Three thin steel wires rise through this bar to carry a small moving figure, and the bar is their only guide. Datum: the middle of its top face, x along the bar.

The wires are 0.8 mm thick and cross the top at x = -18.65, -1.65 and +18.65. The outer two press outward, away from the middle, with up to 0.7 N. All slide up and down by up to 18 mm, 30 times a minute. Meanwhile they rock across the bar, leaning between 1° and 17° from upright, always with the lower end toward the front. At assembly each wire comes up from below with a flat eye, 2.9 mm across and 0.8 mm thick, lying along the bar.

Two posts, 4 mm thick and 16 mm wide, stand with their centres at x = ±25. Each has a notch in its top, 8.15 mm wide and 4 mm deep, and a 0.8 mm pilot in the middle of it. Visible, indoors; 400 a year, with little money for fitted parts.

The guides have to hold thin wires closely and yet let them rock by 17°. Loads under 1 N and slow sliding suit waxed wood, so I use no bushes and cut the bar from 4 mm walnut by laser.

Each slot is 4.2 × 1.2 mm, which lets the 2.9 mm eye through. The slots sit at 0 and ±17 mm, so each wire lies against a slot end.

A straight slot through 4 mm would need 0.84 + 4 × tan 17° = 2.1 mm of width for the lean, and an upright wire would then rattle. So only the top 0.5 mm is a guide, which needs 0.99 mm. Below it the slot is routed open at 30° a side.

The body is 46 mm long between the posts and 16 mm deep, with tongues 8 mm wide that bring it to 54 mm. A 1 mm hole in each tongue takes a pin into the post. The long edges are softened by 0.3 mm.

CAD program (FreeCAD, mm):

```python
"""Bridge bar. The origin is the middle of its underside; the top face, from which the brief measures, is at z = 4."""

import FreeCAD as App
import Part
from FreeCAD import Vector
from math import radians, tan

BOARD = 4
PIN_D = 1
BRIDGE_LENGTH = 54
BRIDGE_DEPTH = 16
TONGUE = 8
POST_X = (BRIDGE_LENGTH - BOARD) / 2
GUIDE_PITCH, GUIDE_LENGTH, GUIDE_WIDTH = 17, 4.2, 1.2  # waxed; the outer wires lean on their slots' ends, which holds the figure lengthwise
GUIDE_LAND, GUIDE_FLARE = 0.5, 30  # the guide slots flare downward, so that the wires can rock
SOFTEN = 0.3  # sanded off the bar's four long edges
SIDES = (-1, 1)
GUIDES = [Vector(k * GUIDE_PITCH, 0, 0) for k in (-1, 0, 1)]


def centred_box(length, depth, height):
    return Part.makeBox(length, depth, height, Vector(-length / 2, -depth / 2, 0))


def slot_wire(length, width, z):
    r = width / 2
    x = length / 2 - r
    return Part.Wire([
        Part.LineSegment(Vector(-x, -r, z), Vector(x, -r, z)).toShape(),
        Part.Arc(Vector(x, -r, z), Vector(x + r, 0, z), Vector(x, r, z)).toShape(),
        Part.LineSegment(Vector(x, r, z), Vector(-x, r, z)).toShape(),
        Part.Arc(Vector(-x, r, z), Vector(-x - r, 0, z), Vector(-x, -r, z)).toShape(),
    ])


flare = (BOARD - GUIDE_LAND) * tan(radians(GUIDE_FLARE))

bar_length = BRIDGE_LENGTH - 2 * BOARD
bar = centred_box(bar_length, BRIDGE_DEPTH, BOARD)
bar = bar.fuse(centred_box(BRIDGE_LENGTH, TONGUE, BOARD)).removeSplitter()
long_edges = [e for e in bar.Edges if abs(e.Length - bar_length) < 1e-6]
bar = bar.makeFillet(SOFTEN, long_edges)

slot = Part.Face(slot_wire(GUIDE_LENGTH, GUIDE_WIDTH, 0)).extrude(Vector(0, 0, BOARD))
flared_slot = Part.makeLoft([
    slot_wire(GUIDE_LENGTH + 2 * flare, GUIDE_WIDTH + 2 * flare, 0),
    slot_wire(GUIDE_LENGTH, GUIDE_WIDTH, BOARD - GUIDE_LAND),
], True, True)
for guide in GUIDES:
    bar = bar.cut(slot.translated(guide))
    bar = bar.cut(flared_slot.translated(guide))

for side in SIDES:
    bar = bar.cut(Part.makeCylinder(PIN_D / 2, BOARD, Vector(side * POST_X, 0, 0)))

result = bar.removeSplitter()
Part.show(result)
```
